Behind the knife of a push mower, eight equal rollers side by side on a fixed 10 mm steel rod carry the rear of the machine over the lawn. The rod's axis runs 21 mm above the ground, and the supports at its ends leave 386.4 mm between their faces for all eight. Each roller must turn by itself so that the row does not scuff the grass in a bend, must run without lubrication in wet clippings and grit, and may for a moment carry the whole 150 N on a bump; eight for each of 50,000 mowers makes 400,000 a year.

With 400,000 a year and no lubrication, this is a small moulding in polypropylene, which slides on steel and ignores water.

The rod's height fixes the diameter at 42 mm. Eight lengths of 48 mm fill 384 mm and leave 2.4 mm of end play. The hubs are 0.3 mm longer than the rims at each end, so neighbours rub only near the rod and the rims stay 0.6 mm apart.

A solid roller would sink and cool slowly, so it is cored from both ends. A rim mostly 3.5 to 4 mm thick and a slim hub join at a 2.4 mm web in the middle. The rim's inside widens outward, from 34 mm across at the web to 34.6 mm at the mouth, so that the cores pull out. An inside that follows the outside inward, from about 35.5 mm near the web to 34 mm at the mouth, would lock each core in by almost 0.8 mm a side. The widening leaves a wall of 1.7 mm at the stepped ends. The bore widens from 10.3 mm at the middle to 10.8 mm at the ends, which frees the core pins and leaves room for grit. Average pressure on the rod is low: 150/(10 x 48) = 0.3 MPa.

The rim's ends step down by 2 mm, which makes shallow grooves along the row.

The model, in CadQuery:

```python
"""Roller."""

import cadquery as cq

ROLLER_R = 21
ROLLER_L = 48
ROD_D = 10

end, r = ROLLER_L / 2, ROLLER_R
# the rim's inside and the bore widen toward the ends, so that the cores pull out
half = [(r, 0), (r - 0.2, end - 4.5), (r - 2, end - 2), (r - 2, end - 0.3), (r - 3.7, end - 0.3), (r - 4, 1.2), (ROD_D / 2 + 2.8, 1.2), (ROD_D / 2 + 2.5, end), (ROD_D / 2 + 0.4, end), (ROD_D / 2 + 0.15, 0)]

result = (
    cq.Workplane("XZ")
    .polyline([*half, *[(x, -z) for x, z in half[-2:0:-1]]])
    .close()
    .revolve(360, (0, 0, 0), (0, 1, 0))
    # round the corners where the web meets the rim and the hub
    .edges("%CIRCLE")
    .filter(lambda e: abs(abs(e.Center().z) - 1.2) < 0.01)
    .fillet(1)
)
```
